A grapple hangs from bolts in a plate that overhangs its housing wall. This part stiffens the overhang at one place on each side.

- The plate's underside meets the wall's outer face at a right angle; take that corner as datum. The plate reaches 68 mm out. A fillet seam with legs of 7 to 10 mm joins plate and wall along that corner.
- The bolt row is 45 mm out. The nearest M16 nuts, 28 mm over their corners, are centred 32 mm to one side of this part's middle and 48 mm to the other. A spanner must reach them.
- Load: 15 kN, up or down, in the line of the bolts.
- It stands outdoors, and is painted together with the housing.
- The design uses two, so 240 a year.

A plain triangular web does this. It reaches 64 mm out and 64 mm down, and stops 4 mm short of the plate's edge so the seam can end there.

With 15 kN at 45 mm, the root sees 675,000 Nmm. A 12 mm web, 49 mm deep at the wall, has a section modulus of 4,802 mm3, so the stress is 141 MPa, which S355 carries well. The same 12 mm leaves 12 mm between the web and the nearer nut.

The corners aren't drawn to points. The web is 12 mm wide at its foot and 10 mm high at its tip, because a sharp corner would melt away under the weld. It is laser cut, with no holes and no bends, and can be fitted either way round.

The inner corner is cut off at 45 degrees, 15 mm along each edge. Left square, it would ride on the seam between plate and wall, up to 10 mm off its seat. The cut ends 5 mm beyond the largest seam on both edges, and leaves 49 of the 64 mm of depth at the wall.

The part in OpenSCAD (millimetres):

```openscad
// Top gusset. X runs out from the wall's face and Y is the height in the grapple, so the datum corner lies at (0, 864).

$fn = 96;

WALL_Y = 130;
WALL_T = 12;
TOP_Z = 864;
TOP_W = 420;
WALL_KNEE = 800;
HOUSING_RIB_T = 12;
SEAM_CUT = 15;       // off the inner corner, along each edge, to clear the seam between plate and wall

// Corners are [out from the wall, z].
module housing_rib(corners) {
    linear_extrude(height = HOUSING_RIB_T)
        polygon(corners);
}

WALL_FACE = WALL_Y + WALL_T;
RIB_TOP = TOP_W / 2 - WALL_FACE - 4;

housing_rib([
    [0, WALL_KNEE],
    [12, WALL_KNEE],
    [RIB_TOP, TOP_Z - 10],
    [RIB_TOP, TOP_Z],
    [SEAM_CUT, TOP_Z],
    [0, TOP_Z - SEAM_CUT]
]);
```
